The rear end of a 60 mm servo motor needs a bulkhead that holds the rear bearing and carries the brake. Measured from its inner face, it sits in the aluminium motor can's 55 mm bore, 8 mm deep, against a step. The bearing is 24 mm across and 6 mm wide; its outer ring must slide, pushed inward by a wave spring that is 0.8 mm high when squeezed. Brake and encoder are stacked behind and held by three M3 x 25 screws on a 42 mm circle, against 1.2 N·m of braking torque; the screws pass through 20 mm of encoder and brake. The motor's windings end 1 mm short of the inner face. The motor's leads, in a bush of 4.2 mm, pass 21.5 mm from the axis, midway between two screws. With three such motors in each robot, 300 a year are wanted.

The rotor's air gap depends on how well the bearing seat runs with the can, so rim and seat are turned in one chucking. I use 6061-T6, like the can, so the press fit doesn't slacken as the motor warms.

The disc is 8 mm thick, the full depth of the can's bore, and its rim is 55.08 mm, which is 0.08 tight. The seat is 24.02 mm, so the ring slides, and 6.8 mm deep for bearing and spring together. A lip 1.2 mm thick, with a 20 mm opening, backs the spring.

The three M3 threads go right through, which avoids blind tapping. The screws fill 5 of their 8 mm, or 1.7 diameters, which is ample for the brake. They must not be longer: at 30 mm they would stand 2 mm out of the inner face and run into the windings. The threads and the hole for the leads are drilled in a jig.

The model, in build123d:

```python
"""Large shield. z = 0 is the motor's mounting face, at its shaft end; the shield's inner face looks up at z = -44."""

import math
from collections import namedtuple
from functools import cache
from build123d import *

class Sizes:
    """A named group of sizes."""

    def __init__(self, **sizes):
        self.__dict__.update(sizes)


LARGE = Sizes(name="Large", can=60, flange=79, square=60, flange_t=6, pcd=70, screw=4, slot=3, spigot=40, stator=54, stack=24, ends=4.5, gap=36, bearing=(12, 24, 6), lip=3,
              tail=10, brake=50, brake_l=15, encoder_l=14, tie_pcd=42, tie=3, tie_l=25, cable=5.5, plug=(16, 8, 5, 7), side_plug=7, rear_plug=15, torque=1.0, joints=("J1", "J2", "J3"))
PHASE_LEAD = 3  # three cores in a glass fibre sleeve
PRESS = 0.08
RING_SLIP, SPRING_ROOM = 0.02, 0.8  # a servo's outer rings slide in: the front one is bonded, the rear one floats on a wave spring
DOWN = (Align.CENTER, Align.CENTER, Align.MAX)


def tan(degrees):
    return math.tan(math.radians(degrees))


def outline(points):
    """A flat outline through (x, y) or (x, y, corner radius)."""
    with BuildSketch() as shape:
        area = sum(a[0] * b[1] - b[0] * a[1] for a, b in zip(points, points[1:] + points[:1]))
        Polygon(*[p[:2] for p in (points if area > 0 else points[::-1])], align=None)
        for x, y, *radius in points:
            if radius:
                fillet(shape.vertices().sort_by_distance((x, y, 0))[0], radius[0])
    return shape.sketch


Cut = namedtuple("Cut", "kind places d depth")
PITCH = {2: 0.4, 2.5: 0.45, 3: 0.5, 4: 0.7, 5: 0.8, 6: 1, 8: 1.25, 10: 1.5, 12: 1.75}
LEAD_IN = 0.5
REAM_ROOM = 0.7
FLIP = Rot(180, 0, 0)


def tap_drill(d):
    return round(d - PITCH[d], 2) if d < 4 else round(d - PITCH[d] + 0.01, 1)


def drill(cuts):
    """Takes the holes out of the part that is being built."""
    for kind, places, d, depth in cuts:
        with Locations(*places):
            Cylinder(d / 2, depth, align=DOWN, mode=Mode.SUBTRACT)
            if kind == "blind tap":
                Cylinder(tap_drill(d) / 2, depth + 2 * PITCH[d], align=DOWN, mode=Mode.SUBTRACT)
            if kind == "blind ream":  # the drill goes ahead of the reamer
                Cylinder(d / 2 - 0.1, depth + REAM_ROOM, align=DOWN, mode=Mode.SUBTRACT)
                with Locations((0, 0, -depth - REAM_ROOM)):
                    Cone(0, d / 2 - 0.1, (d / 2 - 0.1) * tan(20), align=DOWN, mode=Mode.SUBTRACT)
            if kind == "fit":
                Cone(d / 2 - LEAD_IN, d / 2 + LEAD_IN, 2 * LEAD_IN, align=DOWN, mode=Mode.SUBTRACT)


def ring(pcd, n, z=0, start=0, down=False):
    return [Rot(0, 0, start + 360 * k / n) * Pos(pcd / 2, 0, z) * (FLIP if down else Location()) for k in range(n)]


def chamfered(profile):
    """(radius, z) points of a turned profile given as (diameter, z) or (diameter, z, chamfer)."""
    points, out = [Vector(p[0] / 2, p[1]) for p in profile], []
    for k, p in enumerate(points):
        ends = [p + (q - p).normalized() * profile[k][2] for q in (points[k - 1], points[(k + 1) % len(points)])] if profile[k][2:] else [p]
        out += [(round(e.X, 4), round(e.Y, 4)) for e in ends]
    return [p for k, p in enumerate(out) if p != out[k - 1]]


def turned(profile, cuts=()):
    with BuildPart() as part:
        revolve(Plane.XZ * outline(chamfered(profile)), Axis.Z)
        drill(cuts)
    return part.part


def stations(servo):
    """Heights along a servo, from the mounting face down."""
    width = servo.bearing[2]
    front = -servo.lip - width
    stack = front - 1 - servo.ends
    shield = stack - servo.stack - servo.ends - 1
    back = shield - width - 2
    return Sizes(front=front, stack=stack, shield=shield, back=back, brake=back - servo.brake_l, end=back - servo.brake_l - servo.encoder_l)


def tie_screws(servo, z):
    return ring(servo.tie_pcd, 3, z, 0, down=True)


def lead_way(servo, z):
    """Where the stator's leads pass shield and brake."""
    return Pos(-servo.tie_pcd / 2 - 0.5, 0, z) * FLIP


def shield_profile(servo):
    z, outside, width = stations(servo), servo.bearing[1] + RING_SLIP, servo.bearing[2]
    d = servo.stator + 1 + PRESS
    return [(outside, z.shield, 0.4), (d, z.shield, 0.2), (d, z.back, 0.3), (outside - 4, z.back), (outside - 4, z.shield - width - SPRING_ROOM), (outside, z.shield - width - SPRING_ROOM)]


def shield_cuts(servo):
    z = stations(servo)
    return [Cut("tap", tie_screws(servo, z.back), servo.tie, z.shield - z.back), Cut("drill", [lead_way(servo, z.back)], PHASE_LEAD + 1.2, z.shield - z.back)]


@cache
def make_large_shield():
    return turned(shield_profile(LARGE), shield_cuts(LARGE))


result = make_large_shield()
```
